Three steel plates that split a switching arc must be handled and dropped into their chamber as one pack, and a pair of these parts, one at each end of the plates, holds them together. Taking the centre of the middle plate as datum, the plates stand at -2.5, 0 and +2.5 mm; each is 1 thick, 15.5 long and 22.4 from end to end, with legs 4.7 wide that should stay mostly bare to the arc. The chamber is 25 deep, and at both its floor and its lid a rimmed seat centred on the same datum receives the pack, 9.6 × 18.2 at the bottom, 2.5 high and flaring by 16° a side; the part must insulate, stand brief arc heat and hot gas, and be made 80,000 times a year.

It has to insulate beside an arc and grip steel without fasteners, so I mould it in flame-retardant PA6, unfilled so that it yields a little as the plates go in. Three slots, 0.92 × 15.42 mm, are each 0.08 smaller than the plate they take, and 0.3 chamfers lead the plates in.

The slots are 1.8 deep. That holds the plates square and leaves 2.9 of each 4.7 mm leg bare. Behind them 1.2 mm of floor remains, so the finished pack is 22.4 + 2 × 1.2 = 24.8 long in a 25 mm chamber. The outline of 9.4 × 18 has 0.1 play on each side at the bottom of its seat, and the seat's flare finds it. About 1.6 mm of plastic stands between slots. The shape is symmetrical, so one mould serves both ends of the pack and no cheek can be fitted the wrong way round.

CAD program (OpenSCAD, mm):

```openscad
// Chute cheek. Two are pressed onto the splitters of a break, and make them one pack; Z = 0 is the grooves' floor.

$fn = 96;

DRAFT = 1;
SPLITTER = [15.5, 22.4, 1];
SPLITTER_X = [0, 2.5, 5];
SPLITTER_GRIP = 0.08;
CHEEK = [9.4, 18, 3];
CHEEK_GROOVE = 1.8;
CHUTE_AT = SPLITTER_X[1];
MOUTH_CHAMFER = 0.3;
eps = 0.01;

function lean(depth, draft) = depth * tan(draft);

// A rectangle x by y, extruded to the height; each side moves in by "by" on the way.
module block(x, y, height, by = 0) {
    linear_extrude(height = height, scale = [(x - 2 * by) / x, (y - 2 * by) / y])
        square([x, y], center = true);
}

// A splitter's groove, with a chamfered mouth.
module groove() {
    x = SPLITTER[2] - SPLITTER_GRIP;
    y = SPLITTER[0] - SPLITTER_GRIP;

    block(x, y, CHEEK_GROOVE + eps);
    translate([0, 0, CHEEK_GROOVE - MOUTH_CHAMFER])
        block(x, y, MOUTH_CHAMFER + eps, -(MOUTH_CHAMFER + eps));
}

module cheek() {
    difference() {
        translate([0, 0, CHEEK_GROOVE - CHEEK[2]])
            block(CHEEK[0], CHEEK[1], CHEEK[2], lean(CHEEK[2], DRAFT));
        for (x = SPLITTER_X)
            translate([x - CHUTE_AT, 0, 0])
                groove();
    }
}

cheek();
```
